About 0.2 kg of circuit boards ride above a gearmotor in a crawler's sealed box, and this piece carries them in any attitude, on twelve machines a year. From the box's centre, four M3 posts stand at x ±35.5, y ±35, and the boards need M3 supports 8 mm tall at x ±39.5 with y 6.5 and -66.5, and at x -38 and 20 with y 19 and 67. Leads drop past at x 46.5 and -47.5, the walls stand at y ±74, a gearbox ends 6 mm below the posts' tops, nitrogen must flow between the space below and the boards, and the supports must have an earth path to the posts.

The load is small and the space below is tight, so this is a flat sheet without flanges: 91 x 146 x 2 mm, which leaves 1 mm to the leads and to the walls. It is laser-cut from 5052 aluminium.

Eight 4.2 mm holes take press-in standoffs, M3 x 8 mm. They stay in the tray when a board comes off, and need no nuts on the side that faces the gearbox. Four 3.4 mm holes match the posts. The standoffs also set the sheet's size: an M3 press-in standoff wants about 6 mm from its centre to the edge. On a sheet of 90 x 144 mm, six of the eight would have only 5 or 5.5 mm, so the edge would bulge and grip them less firmly. At 91 x 146 mm all eight have their 6 mm, and the outermost holes keep 3.9 mm of metal to the edge.

The sheet stays bare, because the standoffs and posts earth the boards through it, and paint or anodising would break that path. Three windows of 34 x 22 mm, with 5 mm corners, let the nitrogen sweep through from below. They lie along the middle, clear of all twelve holes.

The model, in CadQuery:

```python
"""Tray."""

import cadquery as cq

SIDES = (1, -1)
CLEAR = {3: 3.4, 4: 4.5, 5: 5.5, 6: 6.6}
RIB_Y = 35
STANDOFFS = [(x * 35.5, y * RIB_Y) for x in SIDES for y in SIDES]
TRAY_T = 2
TRAY_W = 91  # width and length leave the press-in standoffs 6 from centre to edge
TRAY_L = 146
CLINCH_HOLE = 4.2
BOARD_AT = (0, -30)
BOARD_HOLES = [(x * 39.5, y * 36.5) for x in SIDES for y in SIDES]
COMPUTER_AT = (0, 43)
COMPUTER_HOLES = [(x, y * 24) for x in (-38, 20) for y in SIDES]


def moved(points, by):
    return [(x + by[0], y + by[1]) for x, y in points]


BOARD_SCREWS, BARRIER_POSTS = moved(BOARD_HOLES, BOARD_AT), moved(COMPUTER_HOLES, COMPUTER_AT)
CLINCHES = BOARD_SCREWS + BARRIER_POSTS

tray = (
    cq.Workplane("XY")
    .box(TRAY_W, TRAY_L, TRAY_T, centered=(True, True, False))
    .edges("|Z")
    .fillet(4)
    .faces(">Z")
    .workplane(origin=(0, 0, 0))
    .pushPoints(STANDOFFS)
    .hole(CLEAR[3])
    .pushPoints(CLINCHES)
    .hole(CLINCH_HOLE)
)

windows = (
    cq.Workplane("XY")
    .pushPoints([(-10, -45), (-10, -12), (-10, 43)])  # the purge gas sweeps through
    .rect(34, 22)
    .extrude(TRAY_T)
    .edges("|Z")
    .fillet(5)
)

result = tray.cut(windows)
```
